Belt dust must not reach the optics around a small positioner, so its drive end needs a removable closure, 600 a year, in laboratory air wiped with isopropanol. Measured from the joint face, with y from the motor side and z from the load face, two 7.8 mm pulley hubs turn at y=9, z=10 and y=35.98, z=9, the first adjustable by 0.5 mm either way along y, and the farther hub ends 8.3 mm out; a bearing retainer 20 x 14 mm lies round the second axis, its screw heads reaching 3.3 mm. The body behind is 62 mm wide and spans z=0.5–19.5 with 3 mm bevels, and offers M2 threads 5 mm deep at y=26, z=16.7 and y=49, z=4.

The closure carries no working load, so its shape follows the moving parts inside. I mill it from 6061-T6 flat bar in two set-ups and anodise it black, which stands wiping. Its outline repeats the body's section and bevels.

- **Belt room:** a slot 9 mm wide clears the 7.8 mm hubs by 0.6 mm a side. Its end centres are 29 mm apart for 27 mm between the pulleys, which leaves room for the motor's adjustment.
- **Depth:** 8.7 mm, 0.4 mm beyond the farther hub. With 9.5 mm of total thickness, the end skin is 0.8 mm.
- **Retainer room:** 21 x 15 mm and 3.8 mm deep, so the cover never presses on the retainer or its screws.
- **Screws:** M2x10 heads sit in counterbores 3.5 mm deep, and 4 mm of thread engages.

Both pockets open at the joint face.

The part in CadQuery (millimetres):

```python
"""Drive cover. Here x and y are the brief's y and z, and z runs outward from the joint face at z=0."""

from math import asin, cos, degrees, radians
import cadquery as cq

LENGTH, WIDTH, HEIGHT = 60, 62, 20
RELIEF, BEVEL, BREAK = 0.5, 3, 0.3
BELLY, MID_Z = HEIGHT - RELIEF, HEIGHT / 2
COVER_X = 50.5
CLEAR = {1.6: 1.8, 2: 2.2}
HEAD_ROOM = {1.6: 3.5, 2: 4.2}
AXIS_Z = 9
MOTOR = (9, MID_Z)
BELT_PITCH = 2
BELT_TEETH = 37
TEETH = 10
CENTRES = (BELT_TEETH - TEETH) * BELT_PITCH / 2
SLANT = degrees(asin((AXIS_Z - MID_Z) / CENTRES))
AXIS_Y = MOTOR[0] + CENTRES * cos(radians(SLANT))
AXIS = (AXIS_Y, AXIS_Z)
RETAINER_L = 20
RETAINER_W = 14
COVER_T = LENGTH - COVER_X
BELT_ROOM, BELT_ROOM_L, BELT_ROOM_H, RETAINER_PLAY, RETAINER_ROOM_H = 9, CENTRES + 2, 8.7, 1, 3.8
COVER_HOLES, COVER_SINK = [(26, 16.7), (49, 4)], 3.5
SECTION = [(0, RELIEF + BEVEL), (BEVEL, RELIEF), (WIDTH - BEVEL, RELIEF), (WIDTH, RELIEF + BEVEL),
           (WIDTH, BELLY - BEVEL), (WIDTH - BEVEL, BELLY), (BEVEL, BELLY), (0, BELLY - BEVEL)]

cover = cq.Workplane("XY").polyline(SECTION).close().extrude(COVER_T)
cover = cover.edges("#Z").chamfer(BREAK)

belt_room = (
    cq.Workplane("XY")
    .transformed(offset=(MOTOR[0], MOTOR[1], 0), rotate=(0, 0, SLANT))
    .center(CENTRES / 2, 0)
    .slot2D(BELT_ROOM_L + BELT_ROOM, BELT_ROOM)
    .extrude(BELT_ROOM_H)
)
retainer_room = (
    cq.Workplane("XY")
    .center(*AXIS)
    .slot2D(RETAINER_L + RETAINER_PLAY, RETAINER_W + RETAINER_PLAY)
    .extrude(RETAINER_ROOM_H)
)
cover = cover.cut(belt_room).cut(retainer_room)

cover = (
    cover.faces(">Z")
    .workplane(origin=(0, 0, COVER_T))
    .pushPoints(COVER_HOLES)
    .cboreHole(CLEAR[2], HEAD_ROOM[2], COVER_SINK)
)

result = cover
```
